A lead-screw motor stands between two upright guides and raises a gripper frame that runs on their front faces. This part holds the motor. Sizes are from the screw's axis, y rearward, and from the motor's flange face upward.
- Guides: inner faces at x ±38, from y −10 to 20. Each has two holes for M5 screws, at y −3 and 13, height 5.
- Motor: flange 57 square, below the mount; pilot 38.1; four screw holes for M4 on a 47.14 square, reached only from below.
- Thrust 500 N, 700 N peak, up or down; torque 2 N m.
- Ahead of y −10, carriages pass on both sides with inner edges at x ±31. The gripper's plate passes at y −38.
- At the bottom of the stroke, screw heads on the moving nut come down to height 12.
- Build rate: 20 a year.

The descending nut limits the height to 12, and the guides' screws need thread in the edges. A 10 mm plate of 6061-T6 meets both. It is laser-cut to outline, then drilled and tapped.

Between the guides the plate is 76 wide and fills the gap. Ahead of y −10 it narrows to 59, so the carriages pass with 1.5 mm on each side. The front edge, at y −29.5, stays 8.5 clear of the gripper's plate.

The pilot hole is 38.4. Four M4 threads go right through, because the motor's screws can be turned only from below.

Each side edge has two M5 threads, 12 deep. The screw's axis lies 3 behind the front pair and 13 ahead of the rear pair, so at 700 N peak each front screw carries 284 N across the joint and each rear one 66 N. Tightened to 5 N m, an M5 clamps with about 5 kN, which at a friction of 0.15 holds 750 N. The drilled tips end more than 4 mm from the pilot hole.

CAD program (OpenSCAD, mm):

```openscad
// Clamp motor mount. Lies between the guides; its front is narrowed to pass between the rail blocks.
// The screw's axis is at x = 0, y = 195; the motor's flange face is z = 0.

$fn = 96;
eps = 0.01;

BOTH = [-1, 1];
M5_PITCH = 0.8;
M5_TAP_DRILL = 4.2;
BRIDGE_Y = 255;
BRIDGE_W = 80;
CLAMP_SCREW_Y = 195;
NEMA23 = 47.14;
GUIDE_X = 48;
GUIDE_W = 20;
GUIDE_D = 30;
GUIDE_FACE = BRIDGE_Y - BRIDGE_W / 2 - GUIDE_D;
CLAMP_MOUNT_T = 10;
CLAMP_MOUNT_YS = [192, 208];

GUIDE_IN = GUIDE_X - GUIDE_W / 2;

half = 29.5;

// Thread at the major diameter, drilled three pitches deeper. Runs up from z = 0.
module blind_tap_m5(depth) {
    translate([0, 0, -eps])
        cylinder(d = 5, h = depth + eps);
    cylinder(d = M5_TAP_DRILL, h = depth + 3 * M5_PITCH);
}

// Rounds the outer and inner corners of a profile.
module rounded(radius) {
    offset(r = radius)
        offset(r = -2 * radius)
            offset(delta = radius)
                children();
}

module outline() {
    rounded(2)
        polygon([
            [half, CLAMP_SCREW_Y - half],
            [half, GUIDE_FACE],
            [GUIDE_IN, GUIDE_FACE],
            [GUIDE_IN, CLAMP_SCREW_Y + half],
            [-GUIDE_IN, CLAMP_SCREW_Y + half],
            [-GUIDE_IN, GUIDE_FACE],
            [-half, GUIDE_FACE],
            [-half, CLAMP_SCREW_Y - half]
        ]);
}

module mount() {
    difference() {
        linear_extrude(CLAMP_MOUNT_T)
            difference() {
                outline();
                translate([0, CLAMP_SCREW_Y])
                    circle(d = 38.4);  // NEMA 23 pilot
                for (a = BOTH, b = BOTH)
                    translate([a * NEMA23 / 2, CLAMP_SCREW_Y + b * NEMA23 / 2])
                        circle(d = 4);
            }
        for (s = BOTH, y = CLAMP_MOUNT_YS)
            translate([s * GUIDE_IN, y, CLAMP_MOUNT_T / 2])
                rotate([0, -s * 90, 0])
                    blind_tap_m5(12);
    }
}

mount();
```
